Mains and compressed air enter a machine through one panel at its rear. Positions are x, z from the panel's centre, x to the right as seen from inside.
- Frame threads, M4: x -135 and 105, at z -338.25 and 336.73.
- Room: x -197 to 215, z ±368.
- Main switch at 85, 145 and mains inlet at 85, -160: bodies of 49, each with four M4 screws on a 60 square.
- Air filter, 0.45 kg: M4 screws at -47, 60 and 17, 60. Dump valve, 0.35 kg: M4 screws at -99, -12 and -71, -12.
- Grommets for 14 mm holes at -155, 20 and -85, 160.
- Earth strap from the frame: M5 weld stud with a 13 mm flange, on the inner face at 25, -20.
- All units mount from outside, and the plug is pushed and pulled daily.
- 60 a year.

Everything here is holes in the right places, so the panel is one flat laser-cut sheet, 390 x 710 with 5 mm corners. I choose 1.9 mm DC01 so that it stays stiff when someone pulls the plug or turns the switch.

The units are fitted from outside, and nobody should have to hold nuts behind them. M4 tapped in 1.9 mm would have under three turns, so twelve 5.4 mm holes take clinch nuts pressed in from the inner face. Switch and inlet pass through 50 mm holes, half a millimetre clear of their bodies all round. Two 14 mm holes take the grommets.

The panel carries mains, so it gets an earth of its own and doesn't rely on painted joints. The M5 stud is welded to the inner face, with its seat masked for painting, and the strap joins it to the frame before the machine is plugged in. It needs no hole, so the program leaves it out.

Four 5.5 mm holes fix the panel to the frame. Their columns are centred at x -15, so upside down the holes would miss the frame's threads by 30 mm: the panel has a right way up.

The part in FreeCAD (millimetres):

```python
"""Inlet panel, drawn flat about its centre: y is the brief's z, and the outer face lies at z = 0, the inner one at 1.9."""

import FreeCAD as App
import Part
from FreeCAD import Vector

Z = Vector(0, 0, 1)


def pair(size, centre=0):
    """Two values, size apart."""
    return centre - size / 2, centre + size / 2


def grid(us, vs):
    return [(u, v) for u in us for v in vs]


def shifted(spots, du, dv=0):
    return [(u + du, v + dv) for u, v in spots]


CLEARANCE = {3: 3.4, 4: 4.5, 5: 5.5, 6: 6.6, 8: 9, 10: 11, 12: 13.5}
CLINCH_HOLE = 5.4
GAUGE_16 = 1.52
GAUGE_14 = 1.9
FRAME_FOOT = 90
DECK_Z = 830
TUBE = 63.5
BASE_Z = FRAME_FOOT + TUBE / 2
SILL_Z = DECK_Z - TUBE / 2
INLET_SCREWS = (400, 640)
COVER_H = 710
INLET_X = 535
INLET_W = 390
COVER_Z = (BASE_Z + SILL_Z) / 2
DECK_T = GAUGE_16
REAR_SILL_Z = SILL_Z - DECK_T
ISOLATOR_AT, MAINS_AT, AIR_AT, DUMP_AT, GROMMETS_AT = (620, 605), (620, 300), (520, 480), (450, 480), ((380, 480), (450, 620))
DUMP_SCREWS = grid(pair(28), [-32])
MAINS_HOLE = 50
GROMMET_HOLE = 14
MAINS_SCREWS = grid(pair(60), pair(60))
AIR_SCREWS = grid(pair(64), [40])
INLET_NUTS = shifted(MAINS_SCREWS, *MAINS_AT) + shifted(MAINS_SCREWS, *ISOLATOR_AT) + shifted(AIR_SCREWS, *AIR_AT) + shifted(DUMP_SCREWS, *DUMP_AT)


def on_z(z, spots):
    return [Vector(u, v, z) for u, v in spots]


def boss(points, way, d, length):
    """A cylinder from each point along way."""
    return [Part.makeCylinder(d / 2, length, p, way) for p in points]


def drill(shape, points, way, d, depth):
    return shape.cut(boss(points, way, d, depth))


def clear(shape, points, way, m, depth):
    """Clearance holes for screws of size m."""
    return drill(shape, points, way, CLEARANCE[m], depth)


REAR_SCREW_ZS = (BASE_Z - COVER_Z, REAR_SILL_Z - COVER_Z)

part = Part.makeBox(INLET_W, COVER_H, GAUGE_14, Vector(-INLET_W / 2, -COVER_H / 2, 0))
part = part.makeFillet(5, [e for e in part.Edges if e.BoundBox.ZLength > GAUGE_14 / 2])
for spot, d in ((ISOLATOR_AT, MAINS_HOLE), (MAINS_AT, MAINS_HOLE), *grid(GROMMETS_AT, [GROMMET_HOLE])):
    part = drill(part, on_z(0, shifted([spot], -INLET_X, -COVER_Z)), Z, d, GAUGE_14)
part = clear(part, on_z(0, shifted(grid(INLET_SCREWS, REAR_SCREW_ZS), -INLET_X)), Z, 5, GAUGE_14)  # a size over the M4 screws, for the frame's errors
part = drill(part, on_z(0, shifted(INLET_NUTS, -INLET_X, -COVER_Z)), Z, CLINCH_HOLE, GAUGE_14)

result = part
Part.show(result)
```
